Each drive wheel of a heavy cart turns between two steel side plates, with a bearing in each. One housing design must serve both places. Datum: the machined seat on the plate, positive away from the wheel.

- The plate is 23 thick at the seat, bored 190, with a slot 130 wide from the bore downward. The seat is 302 across. Four M20 threads lie at ±115, ±55.
- Bearing 160 x 40: from -22 to +18 where it locates the axle, from -20 to +20 where it floats.
- Shaft seal 130 x 12 on the wheel's side, from -40 to -28.
- Cover: its spigot fits the bearing's bore at +25; six M8 screws on a 182 circle.
- Radial load up to 75 kN, mainly upward, from the wheel, its side pull in a turn and the drive's reaction at peak torque; 20 kN along the axle, either way, where it is located.
- It is fitted from outside the wheel box, after the axle. 240 a year.

The slot lets the axle rise into place, so the housing has to close the bore afterwards. A spigot 40 long fills it and takes the load directly: 75,000 / (190 x 23) = 17 MPa, on the unslotted upper half. The bolts take the load along the axle, 5 kN each, and a slight tipping.

The bearing's middle lies within 2 mm of the seat's plane, but the middle of the plate, which carries the spigot, lies 11.5 behind it. So the load tips the flange with up to 75,000 x 11.5 = 0.86 kN m. The lower two bolts hold that 131 below the ears' upper edge, with at most 3.3 kN each. With the load along the axle that makes about 8 kN, little beside the 100 kN and more to which an M20 of class 8.8 is tightened.

The 160 bore runs from a shoulder at -22 to the front face at +25. That depth takes the bearing in either position, and the cover decides whether it is held or floats. Behind the shoulder a 130 bore takes the seal.

The flange is a 25 thick disc, 210 across, with rounded ears for the M20 bolts. They reach 297 across, just inside the machined seat.

At 240 a year a sand casting in steel saves cutting this from a solid block. Both sides are then turned.

The part in build123d (millimetres):

```python
"""Bearing housing."""

import math
from build123d import *

SIDES = (-1, 1)  # the signs of places on either side of the middle
PITCH = {3: 0.5, 4: 0.7, 5: 0.8, 6: 1, 8: 1.25, 10: 1.5, 12: 1.75, 16: 2, 20: 2.5, 24: 3}  # ISO coarse threads
CLEAR = {3: 3.2, 4: 4.5, 5: 5.5, 6: 6.6, 8: 9, 10: 11, 12: 13.5, 16: 17.5, 20: 22}  # their clearance holes
RUN_OUT = 3  # pitches of drilled hole under a blind thread
TUBE = 200
CHEEK_T = 25
CHEEK_GAP = 264
SPOT_FACE = 2
CHEEK_FACE = CHEEK_GAP / 2 + CHEEK_T - SPOT_FACE  # from the wheel's middle to the machined seat on either plate
BEARING_OD = 160
SEAL_OD = 130
SPIGOT_D, SPIGOT_L, FLANGE_T, FLANGE_R, EAR_R = 190, 40, 25, 105, 21
HOUSING_BOLTS = [(i * 115, j * 55) for i in SIDES for j in SIDES]
SHOULDER = 133
COVER_PCD = 182
COVER_SCREWS = 6
PILOT = 0.1
DOWN = (Align.CENTER, Align.CENTER, Align.MAX)


def broken(points):
    """A turned outline (radius, z); a third number chamfers that corner."""
    out = []
    for before, (r, z, *size), after in zip(points[-1:] + points, points, points[1:] + points):
        ways = [(Vector(*p[:2]) - Vector(r, z)).normalized() * size[0] for p in (before, after)] if size else [Vector()]
        out += [(r + way.X, z + way.Y) for way in ways]
    return out


HOUSING = broken([(SEAL_OD / 2, -SPIGOT_L, 1), ((SPIGOT_D - PILOT) / 2, -SPIGOT_L, 2), ((SPIGOT_D - PILOT) / 2, 0), (FLANGE_R, 0), (FLANGE_R, FLANGE_T),
                  (BEARING_OD / 2, FLANGE_T, 1), (BEARING_OD / 2, SHOULDER - CHEEK_FACE), (SEAL_OD / 2, SHOULDER - CHEEK_FACE, 1)])


def outline(points, plane=Plane.XY):
    """A closed sketch through the points; a third number rounds that corner."""
    with BuildSketch(plane) as sketch:
        Polygon(*[p[:2] for p in points], align=None)
        for x, y, radius in [p for p in points if len(p) > 2]:
            fillet(sketch.vertices().sort_by_distance((x, y, 0))[0], radius)
    return sketch.sketch


def half_section(points):
    return outline(points, Plane.XZ)


def circle_of(diameter, count, start=0):
    return [(diameter / 2 * math.cos(a), diameter / 2 * math.sin(a)) for a in (math.radians(start + 360 * k / count) for k in range(count))]


def holes(d, spots, plane=Plane.XY, depth=None):
    """Holes in the piece that is being built: right through, or blind from the plane downward."""
    with Locations(*[plane.location * Pos(*spot) for spot in spots]):
        Cylinder(d / 2, depth or 2 * TUBE, align=DOWN if depth else Align.CENTER, mode=Mode.SUBTRACT)


def tapped(d, spots, plane, depth):
    """Blind threads, with the drilled hole that runs on under them."""
    holes(d, spots, plane, depth)
    holes(d - PITCH[d], spots, plane, depth + RUN_OUT * PITCH[d])


def housing_outline():
    with BuildSketch() as flange:
        Circle(FLANGE_R)
        RectangleRounded(2 * (HOUSING_BOLTS[-1][0] + EAR_R), 2 * (HOUSING_BOLTS[-1][1] + EAR_R), EAR_R)
    return flange.sketch


COVER_HOLES = circle_of(COVER_PCD, COVER_SCREWS)
COVER_THREAD = 15

with BuildPart() as housing:
    extrude(housing_outline(), amount=FLANGE_T)
    holes(SPIGOT_D, [(0, 0)])
    revolve(half_section(HOUSING), axis=Axis.Z)  # seat for a 22218 and its seal
    holes(CLEAR[20], HOUSING_BOLTS)
    tapped(8, COVER_HOLES, Plane.XY.offset(FLANGE_T), COVER_THREAD)

result = housing.part
```
